The rear bearing of a servomotor locates the shaft, so its outer ring has to be clamped in the housing. Design the clamp, which sits on the rotor's side of the bearing wall.

Datum: wall face on the shaft axis. The bearing is 40 mm across and stands 0.2 mm out of the wall. Its shield, which must stay free, reaches to 34.6 mm diameter. Two M4 screws come through the wall from the far side at (0, ±30) and reach 4.5 mm past it. They are tightened to 1 N m, about 1.25 kN each. Grommets for the motor leads, 14 mm across, sit on the wall at radius 36 mm, at -40° and 20°. The coil ends stay 7.5 mm away from the wall. The shaft is 22 mm thick here. We need 3,000 a year.

The screw heads are on the far side, so the clamp itself carries the threads. That calls for steel plate, in S355 and 4.76 mm thick, which uses the 4.3 mm that the screws reach into it and stays 2.5 mm clear of the coils.

A 35 mm bore clears the shield and leaves a 2.5 mm land on the outer ring. The disc is only 50 mm across, because the grommets begin at radius 29 mm. Two ears, 11 mm wide, reach out to the screws, with 4.76 mm fillets at their roots.

The plate touches the bearing and not the wall, so it bends. Near an ear's root that is 1,250 N × 6 mm on a section 15 mm wide: about 130 MPa, which S235 would carry. The ring is worse off. The bearing's edge lies 10 mm inside the screw, and beside the bore only two strips, each 7.5 mm wide, carry 1,250 N × 10 mm: about 220 MPa. Toward the ears the same moment also twists the strips, and 93 MPa of bending with 142 MPa of shear makes √(93² + 3 × 142²), about 260 MPa.

S235 would pass its yield there by about 12% at full torque. The plate is therefore S355, which leaves a factor of 1.35. Plate of 3 mm would not do in either steel: left free it would bend about 0.5 mm at the screws, so its ears would come to rest on the wall, 0.2 mm away, and take clamping force off the bearing.

The outline is laser-cut, the two holes are drilled and tapped in a jig, and zinc plating keeps rust out of the bearing.

The part in CadQuery (millimetres):

```python
"""Bearing retainer, of S355 plate. z = 0 is its face toward the rotor, 4.96 mm from the wall face; z rises toward the wall."""

import cadquery as cq

RETAINER_T, RETAINER_D, RETAINER_BORE, RETAINER_SCREW_R, RETAINER_EAR = 4.76, 50, 35, 30, 11
RETAINER_XY = [(0, RETAINER_SCREW_R), (0, -RETAINER_SCREW_R)]

ears = (
    cq.Workplane("XY")
    .slot2D(2 * RETAINER_SCREW_R + RETAINER_EAR, RETAINER_EAR, 90)
    .extrude(RETAINER_T)
)

retainer = (
    cq.Workplane("XY")
    .circle(RETAINER_D / 2)
    .extrude(RETAINER_T)
    .union(ears)
    # the corners where the ears meet the disc
    .edges("|Z")
    .filter(lambda e: RETAINER_BORE / 2 < abs(e.Center().y) < RETAINER_D / 2)
    .fillet(RETAINER_T)
    .faces(">Z")
    .workplane(origin=(0, 0, RETAINER_T))
    .hole(RETAINER_BORE)
    .pushPoints(RETAINER_XY)
    .hole(4)
)

result = retainer
```
